- Stretches over flasks and dishes to hold them on a rocking tray; hooked and unhooked by hand, often in wet gloves.
- Datum: outer face of the tray's lip. Posts 6 mm across stand out 6 mm from it, 7.5 mm below the lip's top, each with a round head 12 mm across.
- Distance between the middles of opposite posts: 272 mm across the tray, 312 mm along it.
- It should pull with roughly 10 N when hooked, and need no more than 15 N by hand.
- The tray tilts 15° each way, up to 70 times a minute.
- Washed with detergent and 70% ethanol, 5 to 40 °C.
- Six go with each machine: 9,000 a year.

One strap has to serve both directions, so it must stretch a long way at a small force. Silicone does this and stands the cleaning.

The eyes are 167 mm apart. Over the lips the path is about 282 mm across the tray and 322 mm along it, so the strap stretches by 69% or 93%. With a 7 x 1.5 mm section, 10.5 mm², and about 1 N/mm² at that stretch, the pull is near 10 N, to be tested.

The 6 mm eyes fit the posts and open to twice their size to pass the 12 mm heads, which then hold them. Round ends 13 mm wide leave 3.5 mm of rubber round each eye, and 8 mm fillets lead into the band so that it does not tear there.

The shape is flat, so a steel-rule die cuts it from 1.5 mm sheet.

CAD program (build123d, mm):

```python
"""Strap."""

from build123d import *

STRAP_L, STRAP_W, STRAP_T, STRAP_EYE, STRAP_END = 180, 7, 1.5, 6, 13

with BuildPart() as strap:
    with BuildSketch() as outline:
        Rectangle(STRAP_L - STRAP_END, STRAP_W)
        with GridLocations(STRAP_L - STRAP_END, 0, 2, 1):
            Circle(STRAP_END / 2)
        fillet([v for v in outline.vertices() if abs(v.Y) > 1], 8)
        with GridLocations(STRAP_L - STRAP_END, 0, 2, 1):
            Circle(STRAP_EYE / 2, mode=Mode.SUBTRACT)
    extrude(amount=STRAP_T)

result = strap.part
```
